Four of these carry the guardrail of a two-person lift basket in welded aluminium. Sizes are from the post's foot and from the basket's outer corner.

1. Floor sills, 40 mm square, meet the post from both sides, 100 from the corner and flush with the outside. The floor's top is 44 up.
2. Rail tubes of 25 mm butt on the same two faces, 22 in from the outside and 648 up.
3. The top rail's underside is 1,138 up, with a 3 mm closing plate beneath it.
4. Toe boards are riveted to both outer faces, 75 from the corner, at 68 and 158 up, with 4.8 mm rivets.
5. Two of the four carry a lanyard pad, 79 wide, on a flat that looks into the basket.
6. A push of 500 N at the top rail must not bend the post for good.
7. It must not snag on walls or branches. 160 a year.

Sills, rails, toe boards and a lanyard pad all want a flat, in five different directions. A square tube has none for the pad, and its corner would snag. With 160 posts a year, about 180 m, I have a section extruded in 6063-T6 and only saw and drill it.

The section is hollow with a 2.5 mm wall. Two end faces, 40 wide, match the sills and take the rail tubes. A slanted face 85 wide looks inward for the lanyard pad. The outer corner has a 55 mm radius, so it slides off what it touches.

The post is 1,135 long, which leaves 3 mm for the closing plate. A push of 500 N at 1.11 m above the floor bends it with 555 N m; toward the basket's corner, where the section is weakest, it has some 14,000 mm³, and that makes 40 MPa, low enough for metal softened by welding. Four 4.9 mm holes take the rivets.

The part in FreeCAD (millimetres):

```python
"""Corner post. x and y start at the basket's outer corner; z = 0 lies 58 above the post's foot."""

import FreeCAD as App
import Part
from FreeCAD import Vector

BEAM_Z = (-98, -58)
FRAME_TUBE = 40
POST = 100
POST_TOP = 1077
POST_WALL, TOE_T, RIVET_AT, RIVET_ZS, RIVET_HOLE = 2.5, 3, 75, (10, 100), 4.9


def outline(nodes, inset=0):
    """A face through rounded corners (x, y, radius) that run anticlockwise, with its edge moved in by inset."""
    points = [Vector(x, y, 0) for x, y, _ in nodes]
    arcs = []
    for k, (p, n) in enumerate(zip(points, nodes)):
        before = (p - points[k - 1]).normalize()
        after = (points[(k + 1) % len(points)] - p).normalize()
        a, b = Vector(before.y, -before.x, 0), Vector(after.y, -after.x, 0)
        middle = (a + b).normalize()
        centre = p - middle * (n[2] / middle.dot(a))
        r = n[2] - inset
        arcs.append(Part.Arc(centre + a * r, centre + middle * r, centre + b * r))
    edges = []
    for arc, following in zip(arcs, arcs[1:] + arcs[:1]):
        edges += [arc.toShape(), Part.LineSegment(arc.EndPoint, following.StartPoint).toShape()]
    return Part.Face(Part.Wire(edges))


def pad(face, start, end):
    """Extrudes a face along z, from start to end."""
    return face.translated(Vector(0, 0, start)).extrude(Vector(0, 0, end - start))


def screw_holes(d, places, reach=12):
    """Cylinders to cut holes with, along the direction of each place."""
    return [Part.makeCylinder(d / 2, 2 * reach, p - way * reach, way) for p, way in places]


POST_SECTION = [(0, POST, 4), (0, 0, 55), (POST, 0, 4), (POST, FRAME_TUBE, 4), (FRAME_TUBE, POST, 4)]
POST_RIVETS = [p for z in RIVET_ZS for p in ((Vector(RIVET_AT, -TOE_T, z), Vector(0, -1, 0)),
                                             (Vector(-TOE_T, RIVET_AT, z), Vector(-1, 0, 0)))]


def make_corner_post():
    post = pad(outline(POST_SECTION), BEAM_Z[1], POST_TOP)
    post = post.cut(pad(outline(POST_SECTION, POST_WALL), BEAM_Z[1], POST_TOP))
    return post.cut(screw_holes(RIVET_HOLE, POST_RIVETS, 8))


result = make_corner_post()
Part.show(result)
```
